- Carries a computer and a circuit board on the back of a robot's column: the board behind a service hatch, the computer above the hatch.
- Column: two upright 30 x 30 mm profiles, centres 180 mm apart, with grooves for M5 slot nuts in their rear faces. A 4 mm dowel stands out of each, 660 mm above the floor.
- Computer: 0.62 kg, centred at 740 mm, with M5 ear holes at ±90 mm across and ±48 mm up and down.
- Board: 130 x 100 mm, centred at 530 mm, on four M3 standoffs at ±60 and ±45 mm.
- The hatch is held by four M5 standoffs that screw into the grooves at 442 and 618 mm.
- Room: leads pass 130 mm to each side of the middle, below 400 mm and above 875 mm.
- Warm, dry air. 300 a year.

Everything here hangs on two flat faces, so a flat plate is enough: 216 x 440 mm of 2 mm DC01 steel, laser cut and powder coated, with no bends. It spans 420 to 860 mm in height, between the crossing leads, and covers both profiles with 3 mm to spare at each side.

The computer's ear holes lie on the profiles' centre lines. Its four M5 screws therefore pass through the tray into the slot nuts and hold both. The hatch standoffs do the same at 442 and 618 mm. Only two screws, at 845 mm, serve the tray alone.

Slot nuts can slide, so two 4.2 mm holes drop over the dowels at 660 mm and set the height.

The board sits between the profiles, where there is no groove. Four 4.2 mm holes take self-clinching M3 nuts, so its standoffs can be fitted from the rear with nobody holding a nut behind. The nuts are pressed in before the tray is powder coated. Their threads and the two dowel holes are plugged for the coating: 0.08 mm of powder on the wall would close a 4.2 mm hole to 4.04 mm.

The part in build123d (millimetres):

```python
"""Board tray, lying on its front face. The origin is its middle, 640 mm above the floor; Y points up the column and Z to the rear."""

import math
from build123d import *

THIN = 2
CLEAR = {3: 3.4, 4: 4.5, 5: 5.5, 6: 6.6, 8: 9}  # clearance holes
CLINCH = {3: 4.2, 4: 5.4}  # holes for self-clinching nuts
HATCH_Z = 530
HATCH_RISE = 88
BOARD_EDGE = 5
UPRIGHT_X = 90
PIN_HOLE = 4.2
TRAY_PIN = 660
TRAY_Z, TRAY_SIZE, TRAY_TOP_SCREW = 640, (216, 440), 845
BRAIN_Z, BRAIN_SIZE = 740, (168, 120, 32)  # interface computer
JOINT_BOARD = (130, 100)
SIDES = (-1, 1)


def corners(x, y=None):
    return [(u * x, v * (x if y is None else y)) for u in SIDES for v in SIDES]


def pair(x, y=0):
    return [(-x, y), (x, y)]


def shifted(points, x=0, y=0):
    return [(u + x, v + y) for u, v in points]


def outline(*points):
    """A face through points (x, y); a third number rounds that corner, or chamfers it if negative."""
    edges, ends = [], []
    for before, point, after in zip(points[-1:] + points[:-1], points, points[1:] + points[:1]):
        at, size = Vector(point[:2]), point[2] if len(point) > 2 else 0
        back, on = ((Vector(p[:2]) - at).normalized() for p in (before, after))
        half = math.radians(back.get_angle(on)) / 2
        reach = size / math.tan(half) if size > 0 else -size
        ends.append((at + back * reach, at + on * reach))
        if size > 0:
            edges.append(Edge.make_three_point_arc(ends[-1][0], at + (back + on).normalized() * (size / math.sin(half) - size), ends[-1][1]))
        elif size:
            edges.append(Edge.make_line(*ends[-1]))
    edges += [Edge.make_line(a[1], b[0]) for a, b in zip(ends, ends[1:] + ends[:1]) if (a[1] - b[0]).length > 1e-6]
    face = Face(Wire.combine(edges)[0])
    return face if face.normal_at().Z > 0 else -face


def both_sides(*points):
    """An outline from its right half."""
    return outline(*points, *((-p[0], *p[1:]) for p in reversed(points)))


def rounded_face(width, height, corner, at=(0, 0)):
    return Pos(*at) * both_sides((width / 2, -height / 2, corner), (width / 2, height / 2, corner))


def holes(d, points, plane=Plane.XY, depth=12):
    """Holes that reach depth to both sides of the plane."""
    with Locations(plane):
        with Locations(list(points)):
            Cylinder(d / 2, 2 * depth, mode=Mode.SUBTRACT)


HATCH_SCREWS = corners(UPRIGHT_X, HATCH_RISE)


def ear_holes(size):
    """The screws of a boxed unit."""
    return corners(size[0] / 2 + 6, size[1] / 2 - 12)


def board_holes(size):
    """At the corners, and half way along a board of over 150."""
    x, y = size[0] / 2 - BOARD_EDGE, size[1] / 2 - BOARD_EDGE
    return corners(x, y) + [(0, -y), (0, y)] * (size[0] > 150)


with BuildPart() as tray:
    extrude(rounded_face(*TRAY_SIZE, 8), THIN, (0, 0, 1))
    holes(CLEAR[5], [*shifted(HATCH_SCREWS, y=HATCH_Z - TRAY_Z), *pair(UPRIGHT_X, TRAY_TOP_SCREW - TRAY_Z)])
    holes(CLINCH[3], shifted(board_holes(JOINT_BOARD), y=HATCH_Z - TRAY_Z))
    holes(PIN_HOLE, pair(UPRIGHT_X, TRAY_PIN - TRAY_Z))
    holes(CLEAR[5], shifted(ear_holes(BRAIN_SIZE), y=BRAIN_Z - TRAY_Z))

result = tray.part
```
